Design the shaft of a servo motor, 6,000 a year. Depths run rearward from the mounting face. The coupling takes a plain 35 mm end from -79 to -3. An oil seal's lip runs on 45 mm between 3 and 11. Bearings sit at 13.5 (45 bore, 19 wide) and 145.5 (30 bore, 16 wide), each kept by a circlip. The rotor core, 50 bore with a tongue 7.9 wide and 2.5 high, lies from 39 to 93 between two 3 mm rings. A brake hub, 35 bore and 24 long, starts at 110 with a 10 × 8 × 22 key and a circlip behind. At 165 an encoder's nose enters: 1 in 10 taper, 7.6 mm there, 12 mm long, drawn in by an M4 screw reaching 142.5. Loads are 1,470 N sideways at -74, 490 N axially, 45.1 N m from the motor and 58 N m from the brake.

The diameters step down both ways from one collar, 54 mm across and 3.5 mm wide, so the front bearing, and the core with its rings, each go on from their own end and stop against it. I turn the shaft from C45 bar and grind all seats between centres, because the bearings, the core and the coupling must run true to each other. The encoder's taper has a 60 degree mouth that serves as the rear centre.

C45 bar has only about 200 HB, and at the motor's top speed of 3,000 rpm the seal's lip rubs at 7 m/s, so it would wear a groove in the bare bar and leak. I therefore have the 45 mm seat induction-hardened to at least 55 HRC, about 1 mm deep, from 3 to 9, where the lip touches. That comes ahead of grinding, which takes off the scale and any distortion. The hard band ends over 2.5 mm short of the front circlip's groove, whose sharp edges could crack in the quench.

Bending is worst at the 35 mm shoulder: 1,470 × 71 / 4,210 = 25 MPa, and the brake's 58 N m, which is more than the motor's peak, adds 7 MPa of shear. A 1.2 mm fillet eases that corner.

The core seat is 50.06 mm for a shrink fit. Its keyway is 2.8 mm deep and runs out over a 44 mm neck, so the tongue slides in from behind. That neck is also the hub's stop. The hub seat is 34.96 mm, a sliding fit, as the key takes the torque.

CAD program (build123d, mm):

```python
"""Shaft."""

import math
from build123d import *

TIP = -79
SHOULDER = -3
PLAY = 0.04
TIGHT = 0.01
FRONT_BEARING, FRONT_BEARING_Z = (45, 85, 19), 13.5  # 6209
HUB_END = FRONT_BEARING_Z + FRONT_BEARING[2]
REAR_BEARING, REAR_BEARING_Z = (30, 62, 16), 145.5  # 6206
SHEET = 0.5
SHEETS = 108
STACK_Z = 39
STACK = SHEET * SHEETS
SHAFT_D, SHAFT_END, COLLAR_D, CORE_SEAT_D, NECK_D, SPLINE_SEAT_D = 35, 165, 54, 50, 44, 35
CENTRE_DRILL, CENTRE_CONE, CENTRE_DEEP = 2.5, 5, 7
CORE_KEY_W = 8
CORE_KEY_DEEP = 2.8
BALANCE_T = 3
GRIP = 0.06
KEY, KEY_DEEP, CORE_KEY_CORNER = (10, 8, 22), 5, 2.1  # DIN 6885 A
CLIPS = {45: (42.5, 1.75), 35: (33, 1.5), 30: (28.6, 1.5), 8: (7.6, 0.8)}  # DIN 471: groove and thickness
TAPER_D, TAPER, TAPER_DEEP, TAPER_MOUTH, TAPER_THREAD = 7.6, 1 / 10, 13, 10, 24  # the encoder's seat, sized at the shaft's end
SPLINE_Z = 110
SPLINE_L = 24
SMALL_BEARING_Z = 171.5


def outline(points, plane=Plane.XY):
    """A face through points; a third number rounds that corner."""
    with BuildSketch(plane) as sketch:
        Polygon(*[p[:2] for p in points], align=None)
        for p in points:
            if len(p) > 2:
                fillet(sketch.vertices().sort_by_distance((*p[:2], 0))[0], p[2])
    return sketch.sketch


def profile(points):
    return outline(points, Plane.XZ)


def band(inner, outer, start, end):
    return profile([(inner, start), (outer, start), (outer, end), (inner, end)])


def at(z):
    return Plane.XY.offset(z)


def top_face(y, z):
    """A plane facing up (+Y) at height y and depth z, for the floor of a keyway."""
    return Plane((0, y, z), x_dir=(1, 0, 0), z_dir=(0, 1, 0))


def tapped_hole(d, pitch, depth, plane):
    """A blind thread under a plane: the thread at its major diameter, then the tap drill and its point."""
    core, drilled = (d - pitch) / 2, depth + 3 * pitch
    with BuildPart() as hole:
        revolve(profile([(0, 0), (d / 2, 0), (d / 2, -depth), (core, -depth), (core, -drilled), (0, -drilled - 0.36 * core)]), Axis.Z)
    return hole.part.moved(plane.location)


BALANCE_Z = (STACK_Z - BALANCE_T, STACK_Z + STACK)
CORE_SEAT_END = BALANCE_Z[1] + BALANCE_T + 1.5
CLIP_Z = {45: FRONT_BEARING_Z - CLIPS[45][1], 35: SPLINE_Z + SPLINE_L, 30: REAR_BEARING_Z + REAR_BEARING[2], 8: SMALL_BEARING_Z - CLIPS[8][1]}
CLIP_GROOVES = {d: (CLIP_Z[d] - 0.1 * (d in (45, 8)), CLIP_Z[d] + CLIPS[d][1] + 0.1 * (d in (35, 30))) for d in CLIPS}
SEAT_RS = ((FRONT_BEARING[0] + TIGHT) / 2, (CORE_SEAT_D + GRIP) / 2, (SPLINE_SEAT_D - PLAY) / 2, (REAR_BEARING[0] + TIGHT) / 2)
# The 45 seat is induction-hardened to at least 55 HRC from 3 to 9, under the oil seal's lip, and then ground
SHAFT_FRONT = [(SHAFT_D / 2 - 0.8, TIP), (SHAFT_D / 2, TIP + 0.8), (SHAFT_D / 2, SHOULDER, 1.2), (SEAT_RS[0] - 0.6, SHOULDER), (SEAT_RS[0], SHOULDER + 1.2),
               (SEAT_RS[0], HUB_END, 0.9), (COLLAR_D / 2, HUB_END)]
SHAFT_REAR = [(SEAT_RS[3] - 0.5, SHAFT_END), (SEAT_RS[3], SHAFT_END - 0.5), (SEAT_RS[3], REAR_BEARING_Z, 0.6), (SEAT_RS[2] - 0.4, REAR_BEARING_Z),
              (SEAT_RS[2], REAR_BEARING_Z - 0.8),
              (SEAT_RS[2], SPLINE_Z, 0.6), (NECK_D / 2, SPLINE_Z), (NECK_D / 2, CORE_SEAT_END, 2), (SEAT_RS[1] - 0.5, CORE_SEAT_END),
              (SEAT_RS[1], CORE_SEAT_END - 1.2),
              (SEAT_RS[1], BALANCE_Z[0], 0.5), (COLLAR_D / 2, BALANCE_Z[0])]
KEY_Z, CORE_KEYWAY = SPLINE_Z + SPLINE_L / 2, (STACK_Z - 2.2, CORE_SEAT_END + 5)


def centre_hole(z, way):
    """A centre hole with a 60 degree cone, going in from an end of the shaft."""
    cone = (CENTRE_CONE - CENTRE_DRILL) / 2 / math.tan(math.radians(30))
    return [(0, z + way * (CENTRE_DEEP + 0.75)), (CENTRE_DRILL / 2, z + way * CENTRE_DEEP), (CENTRE_DRILL / 2, z + way * cone), (CENTRE_CONE / 2, z)]


def taper_at(z):
    return TAPER_D / 2 + (z - SHAFT_END) * TAPER / 2, z


TAPER_DRILL, TAPER_END = 6.2, SHAFT_END - TAPER_DEEP
MOUTH_DEEP = (TAPER_MOUTH - TAPER_D) / (2 * math.tan(math.radians(30)) - TAPER)
TAPER_SEAT = [(TAPER_MOUTH / 2, SHAFT_END), taper_at(SHAFT_END - MOUTH_DEEP), taper_at(TAPER_END), (TAPER_DRILL / 2, TAPER_END), (TAPER_DRILL / 2, TAPER_END - 1),
              (0, TAPER_END - 1 - 0.18 * TAPER_DRILL)]

with BuildPart() as shaft:
    revolve(profile([*centre_hole(TIP, 1), *SHAFT_FRONT, *SHAFT_REAR[::-1], *TAPER_SEAT]), Axis.Z)
    add(tapped_hole(4, 0.7, TAPER_THREAD, at(SHAFT_END)), mode=Mode.SUBTRACT)
    for d in (45, 35, 30):
        revolve(band(CLIPS[d][0] / 2, d, *CLIP_GROOVES[d]), Axis.Z, mode=Mode.SUBTRACT)
    # keyways for the core and the brake hub
    with BuildSketch(top_face(CORE_SEAT_D / 2 - CORE_KEY_DEEP, sum(CORE_KEYWAY) / 2)):
        RectangleRounded(CORE_KEY_W, CORE_KEYWAY[1] - CORE_KEYWAY[0], CORE_KEY_CORNER)
    with BuildSketch(top_face(SPLINE_SEAT_D / 2 - KEY_DEEP, KEY_Z)):
        SlotOverall(KEY[2], KEY[0], rotation=90)
    extrude(amount=KEY_DEEP + 0.5, mode=Mode.SUBTRACT)

result = shaft.part
```
